- Live axle of a cart's twin drive wheels. Datum: z from the middle between the wheels, toward the gear.
- Wheel hubs: bore 80 mm, from 5 to 125 mm either side, with keyways for 22 x 14 keys.
- Seal sleeves: bore 60 mm, from 125 to 147 mm either side, each with an O-ring inside that must slide on unhurt.
- Bearings: bore 60 mm, from 147 to 175 mm either side.
- Gear: bore 60 mm from z = 175 to 223, then an involute spline, module 1.5, 37 teeth, pressure angle 20 degrees, to z = 271.
- An end plate with a central hole for an M16 bolt clamps each stack, at z = -175 and 271.
- Load: 74 kN shared by the wheels, 44 kN side thrust 195 mm below, 5,410 N m and 58 kN of tooth force from the gear.
- 60 a year, running in oil at the gear.

Torque at the gear's end sets the material. Behind the spline the tool needs a 51 mm relief, and there 5,410 N m gives 5.41 million/26,000 = 208 MPa in shear; the tooth force adds 58,000 × 38/13,000 = 170 MPa in bending. I take quenched and tempered 42CrMo4. At the wheels, a skid puts 64 kN on one bearing; with a lever of 96 mm it bends the 80 mm seat with 122 MPa.

A 92 mm collar, 10 mm wide, parts the hubs. The seats are 80.08 mm for a shrink fit, with keyways 100 mm long. Each stack overhangs its shoulder or shaft end by 1 mm, so the end plates clamp hubs, sleeves, bearings and gear and not the axle.

Long lead-ins at the end and down to the spline's tips spare the O-rings. Both ends are tapped M16, 30 mm deep. The axle is turned, then keyed, splined and ground.

The axle turns under load: at the shoulder of a 60 mm journal the skid alone gives 64,000 × 37/21,200 = 112 MPa, reversed at each turn, and in a sharp corner a crack would start there. So these two shoulders have radii of 1 mm, which end where the sleeves begin. Both sides of the collar have 0.8 mm, which the 1 mm chamfers of the hubs clear, and the relief has 2 mm where it meets the journal.

The part in build123d (millimetres):

```python
"""Drive axle."""

import functools
import math
from build123d import *

PITCH = {3: 0.5, 4: 0.7, 5: 0.8, 6: 1, 8: 1.25, 10: 1.5, 12: 1.75, 16: 2, 20: 2.5}
TAP_DRILL = {3: 2.5, 4: 3.3, 5: 4.2, 6: 5, 8: 6.8, 10: 8.5, 12: 10.2, 16: 14, 20: 17.5}
KEYS = {48: (14, 9, 5.5, 3.8), 80: (22, 14, 9, 5.4)}  # DIN 6885: width, height, depth in shaft and hub
TIGHT = 0.02
PRESS = 0.08
LEAD_IN = 1
TWIN_GAP = 10
DRIVE_W = 120
DRIVE_SEAT = 80
TWIN_OUT = TWIN_GAP / 2 + DRIVE_W
DRIVE_BEARING = (60, 110, 28)
SLEEVE_LEAD = (3, 1.2)
LEG_IN = 135
LEG_T = 40
LEG_OUT = LEG_IN + LEG_T
BACKLASH, PRESSURE = 0.12, math.radians(20)
FAST_W = 40
SLOW_W = 48
FAST_Z = LEG_OUT + 4
SLOW_Z = FAST_Z + FAST_W + 4
AXLE_GEAR_END = SLOW_Z + SLOW_W
WHEEL_KEY_L = 100
SPLINE_M = 1.5
SPLINE_TEETH = 37
SPLINE_RELIEF = 51
SPLINE_RUN_OUT = 14


def polar(radius, degrees, x=0):
    return (x + radius * math.cos(math.radians(degrees)), radius * math.sin(math.radians(degrees)))


def stepped(z, steps, edge=LEAD_IN, bore=False):
    """A turned outline (r, z) from steps (diameter, end), with a chamfer on every sharp edge."""
    points, out = [], -1 if bore else 1
    for k, (d, end) in enumerate(steps):
        drops = [out * (d - steps[j][0]) / 2 if 0 <= j < len(steps) else math.inf for j in (k - 1, k + 1)]
        first, last = (min(edge, drop / 2) for drop in drops)
        points += [(d / 2 - out * first, z), (d / 2, z + first)] if first > 0 else [(d / 2, z)]
        points += [(d / 2, end - last), (d / 2 - out * last, end)] if last > 0 else [(d / 2, end)]
        z = end
    return points


def turned(outside, inside=None):
    """The half section between two outlines, to be revolved about z."""
    inside = inside or [(0, outside[0][1]), (0, outside[-1][1])]
    with BuildSketch(Plane.XZ) as section:
        Polygon(*outside, *inside[::-1], align=None)
    return section.sketch


def half_tooth(module, teeth, r, backlash=BACKLASH):
    """Half the angle that an involute tooth takes at a radius."""
    pitch, involute = module * teeth / 2, lambda a: math.tan(a) - a
    return math.degrees((math.pi * module / 2 - backlash) / (2 * pitch) + involute(PRESSURE) - involute(math.acos(min(pitch * math.cos(PRESSURE) / r, 1))))


def toothed(module, teeth, z=0):
    """Involute teeth, the first on +x."""
    pitch, half = module * teeth / 2, functools.partial(half_tooth, module, teeth)
    base, root, tip = pitch * math.cos(PRESSURE), pitch - 1.25 * module, pitch + module
    corner = module * (0.2 + 4.5 / teeth)  # the fillet that the hob leaves
    foot, run_out = max(base, root + corner), half(root + corner) + math.degrees(corner / root)
    radii = [foot + (tip - foot) * (k / 6) ** 1.5 for k in range(7)]
    edges = []
    for middle in (360 * k / teeth for k in range(teeth)):
        spot = lambda r, angle, middle=middle: Vector(*polar(r, middle + angle), z)
        for side in (-1, 1):
            edges += [Edge.make_spline([spot(r, side * half(r)) for r in radii]), Edge.make_tangent_arc(spot(root, side * run_out), -side * Vector(*polar(1, middle + side * run_out + 90)), spot(root + corner, side * half(root + corner)))]
            edges += [Edge.make_line(spot(root + corner, side * half(base)), spot(base, side * half(base)))] if base > root + corner else []
        edges += [Edge.make_three_point_arc(spot(tip, -half(tip)), spot(tip, 0), spot(tip, half(tip))), Edge.make_three_point_arc(spot(root, run_out), spot(root, 180 / teeth), spot(root, 360 / teeth - run_out))]
    return Face(Wire(edges))


def rod(d, z0, z1, mode=Mode.ADD, at=((0, 0),)):
    with Locations(*[(x, y, (z0 + z1) / 2) for x, y in at]):
        Cylinder(d / 2, abs(z1 - z0), mode=mode)


def tapped(d, depth, *places):
    """Blind threads, drilled three pitches deeper."""
    with Locations(*places):
        Hole(d / 2, depth)
        Hole(TAP_DRILL[d] / 2, depth + 3 * PITCH[d])


def key_outline(shaft, length, z):
    """A key's plan, on the floor of its seat on the +x side of the shaft."""
    width, _, depth, _ = KEYS[shaft]
    with BuildSketch(Plane.YZ.offset(shaft / 2 - depth)) as plan:
        with Locations((0, z)):
            SlotOverall(length, width, rotation=90)
    return plan.sketch


DRIVE_AXLE_ENDS, DRIVE_JOURNAL_D = (1 - LEG_OUT, AXLE_GEAR_END - 1), DRIVE_BEARING[0] + TIGHT
DRIVE_SEAT_D, SPLINE_Z = DRIVE_SEAT + PRESS, SLOW_Z - SPLINE_RUN_OUT  # shrunk on, each wheel holds 10,000 N m
DRIVE_AXLE_BODY = stepped(DRIVE_AXLE_ENDS[0], [(DRIVE_JOURNAL_D, 1 - TWIN_OUT), (DRIVE_SEAT_D, -TWIN_GAP / 2), (DRIVE_SEAT + 12, TWIN_GAP / 2), (DRIVE_SEAT_D, TWIN_OUT - 1), (DRIVE_JOURNAL_D, SPLINE_Z)])
DRIVE_AXLE_BODY[1] = (DRIVE_JOURNAL_D / 2, DRIVE_AXLE_ENDS[0] + SLEEVE_LEAD[0])
DRIVE_AXLE_BODY[-2:] = [(DRIVE_JOURNAL_D / 2, SPLINE_Z - SLEEVE_LEAD[0]), (SPLINE_M * (SPLINE_TEETH + 2) / 2, SPLINE_Z)]
AXLE_KEYS = [(DRIVE_SEAT, WHEEL_KEY_L, s * (TWIN_GAP + DRIVE_W) / 2) for s in (-1, 1)]
END_THREAD = 30
AXLE_RADII = [(1 - TWIN_OUT, 1), (-TWIN_GAP / 2, 0.8), (TWIN_GAP / 2, 0.8), (TWIN_OUT - 1, 1), (SPLINE_Z, 2)]  # z and radius of the turned inner corners, where a crack would start

with BuildPart() as part:
    revolve(turned(DRIVE_AXLE_BODY), Axis.Z)
    rod(SPLINE_RELIEF, SPLINE_Z, SLOW_Z)
    for z, radius in AXLE_RADII:
        fillet(part.edges().filter_by(GeomType.CIRCLE).filter_by_position(Axis.Z, z - 0.1, z + 0.1).sort_by(SortBy.RADIUS)[0], radius)
    extrude(toothed(SPLINE_M, SPLINE_TEETH, SLOW_Z), DRIVE_AXLE_ENDS[1] - SLOW_Z, dir=(0, 0, 1))
    tapped(16, END_THREAD, *[(0, 0, z) for z in DRIVE_AXLE_ENDS])
    for key in AXLE_KEYS:
        extrude(key_outline(*key), 20, mode=Mode.SUBTRACT)

result = part.part
```
